Boxes of 600 width slide through a vehicle's cross lane between two of these walls. Datum: lane centre, floor; x runs along the lane.

- Wall face: 313 out, reaching at least 1,150 high, at most 580 long.
- Foot: on a flange at 960, from 348 to 398 out; five M6, pitch 130, 364 out.
- Five guide rollers, 40 diameter × 44, hang at x pitch 90 from a 30 mm square bar behind the wall. Their axes are 327 out, their tops at 1,150; they must stand 6 proud. The bar takes M5 at x ±45 and ±225, height 1,165.
- Entry pads: M5 from the lane side at x ±238, heights 1,042 and 1,107.
- Photocells M12, flush, at x 0 and ±278, height 985.
- A chain guard hangs under one wall: M4 at x 0 and ±200, 330 out.

Braking presses the load on with 300 N at roller height. 50 a year.

A box too low for the rollers can rub along this face, and paint would wear off onto it. So the wall is bare 304 stainless, 3 mm, polished.

One fold makes an L: a foot on the flange, and a face that rises from 960 to 1,180 so that it backs the whole 30 mm bar. If the rollers take all 300 N at 1,128, the fold sees 300 N × 0.165 m = 49.5 N m. Over 576 mm of 3 mm sheet that is 57 MPa, well inside what 304 bears.

Each roller reaches through a window 40 wide and 52 high. Where the roller passes the sheet it is at most 33 wide, which leaves over 3 mm a side.

The photocells screw into threads in the wall itself, so they sit flush. The outer ones leave 4 mm of sheet to the edge. The pads get clinch nuts, since their screws come from the lane. They must be the hardened stainless kind made for stainless sheet, as ordinary ones don't bite into 304. The upper corners are cut off at a slant, 26 × 50, down to the bar's length.

The model, in FreeCAD:

```python
"""Guide wall. The origin is at the lane's centre in x, on the wall's lane face (313 out) and under its foot (960 above the floor); the foot points to -y."""

import math
import FreeCAD as App
import Part
from FreeCAD import Vector

CLEAR = {3: 3.4, 4: 4.5, 5: 5.5, 6: 6.6, 8: 9, 10: 11}  # ISO 273 clearance holes
CLINCH = {3: 4.2, 4: 5.4, 5: 6.4, 6: 8.7}  # holes for self-clinching nuts
DECK_Z1 = 960
DECK_Y = 348
DECK_FLANGE = 50
DECK_HALF = 288
CHAIN_Y = DECK_Y - 18
KEEPER_SCREWS = (-200, 0, 200)
GUIDE_Y, GUIDE_T, GUIDE_TOP = 313, 3, 1180  # 626 between the walls, 614 between their rollers
GUIDE_SCREWS = [(k * 130, -DECK_Y - 16) for k in range(-2, 3)]
TOP_RAIL, TOP_RAIL_L, TOP_RAIL_SCREWS = 30, 524, (-225, -45, 45, 225)
GUIDE_ROLLER_X = [k * 90 for k in range(-2, 3)]
GUIDE_ROLLER_D = 40
GUIDE_ROLLER_L = 44
GUIDE_ROLLER_Z = GUIDE_TOP - TOP_RAIL
PAD_X = 238
PAD_Z = 1052
PAD_SCREWS = (-10, 55)
PHOTOCELL_X = 278
PHOTOCELL_Z = 985
PHOTOCELL_D = 12
PHOTOCELLS = [(k * PHOTOCELL_X, PHOTOCELL_Z) for k in (-1, 0, 1)]
GUIDE_AT = Vector(0, -GUIDE_Y, DECK_Z1)


def pair(u, v=0):
    return [(-u, v), (u, v)]


def window(x, z, w, h, r):
    """A rounded opening through the wall, centred at x, z."""
    box = Part.makeBox(w, GUIDE_T, h, Vector(x - w / 2, -GUIDE_Y - GUIDE_T, z - h / 2))
    return box.makeFillet(r, [e for e in box.Edges if abs(e.Length - GUIDE_T) < 1e-6])


def wall_holes(d, spots):
    return [Part.makeCylinder(d / 2, GUIDE_T, Vector(x, -GUIDE_Y, z), Vector(0, -1, 0)) for x, z in spots]


def floor_holes(d, spots):
    return [Part.makeCylinder(d / 2, GUIDE_T, Vector(x, y, DECK_Z1)) for x, y in spots]


# folded sheet: the bend has an inside radius of GUIDE_T
foot_y = 2 - DECK_Y - DECK_FLANGE
r_in, r_out = GUIDE_T, 2 * GUIDE_T
bend_y, bend_z = -GUIDE_Y - r_out, DECK_Z1 + r_out
c = math.sqrt(0.5)


def at(y, z):
    return Vector(-DECK_HALF, y, z)


p1 = at(foot_y, DECK_Z1)
p2 = at(bend_y, DECK_Z1)
p3 = at(-GUIDE_Y, bend_z)
p4 = at(-GUIDE_Y, GUIDE_TOP)
p5 = at(-GUIDE_Y - GUIDE_T, GUIDE_TOP)
p6 = at(-GUIDE_Y - GUIDE_T, bend_z)
p7 = at(bend_y, DECK_Z1 + GUIDE_T)
p8 = at(foot_y, DECK_Z1 + GUIDE_T)
section = Part.Wire([
    Part.LineSegment(p1, p2).toShape(),
    Part.Arc(p2, at(bend_y + r_out * c, bend_z - r_out * c), p3).toShape(),
    Part.LineSegment(p3, p4).toShape(),
    Part.LineSegment(p4, p5).toShape(),
    Part.LineSegment(p5, p6).toShape(),
    Part.Arc(p6, at(bend_y + r_in * c, bend_z - r_in * c), p7).toShape(),
    Part.LineSegment(p7, p8).toShape(),
    Part.LineSegment(p8, p1).toShape(),
])
guide = Part.Face(section).extrude(Vector(2 * DECK_HALF, 0, 0))

cuts = []
for way in (-1, 1):
    corner = [(way * DECK_HALF, GUIDE_TOP - 50), (way * DECK_HALF, GUIDE_TOP), (way * TOP_RAIL_L / 2, GUIDE_TOP)]
    outline = Part.makePolygon([Vector(x, -GUIDE_Y, z) for x, z in corner + corner[:1]])
    cuts.append(Part.Face(outline).extrude(Vector(0, -GUIDE_T, 0)))
cuts += [window(x, GUIDE_ROLLER_Z - GUIDE_ROLLER_L / 2 - 2, GUIDE_ROLLER_D, GUIDE_ROLLER_L + 8, 3) for x in GUIDE_ROLLER_X]
cuts += wall_holes(CLEAR[5], [(x, GUIDE_TOP - TOP_RAIL / 2) for x in TOP_RAIL_SCREWS])
cuts += wall_holes(CLINCH[5], [spot for v in PAD_SCREWS for spot in pair(PAD_X, PAD_Z + v)])
cuts += wall_holes(PHOTOCELL_D, PHOTOCELLS)
cuts += floor_holes(CLEAR[6], GUIDE_SCREWS)
cuts += floor_holes(CLEAR[4], [(x, -CHAIN_Y) for x in KEEPER_SCREWS])
guide = guide.cut(cuts).removeSplitter()

result = guide.translated(-GUIDE_AT)
Part.show(result)
```
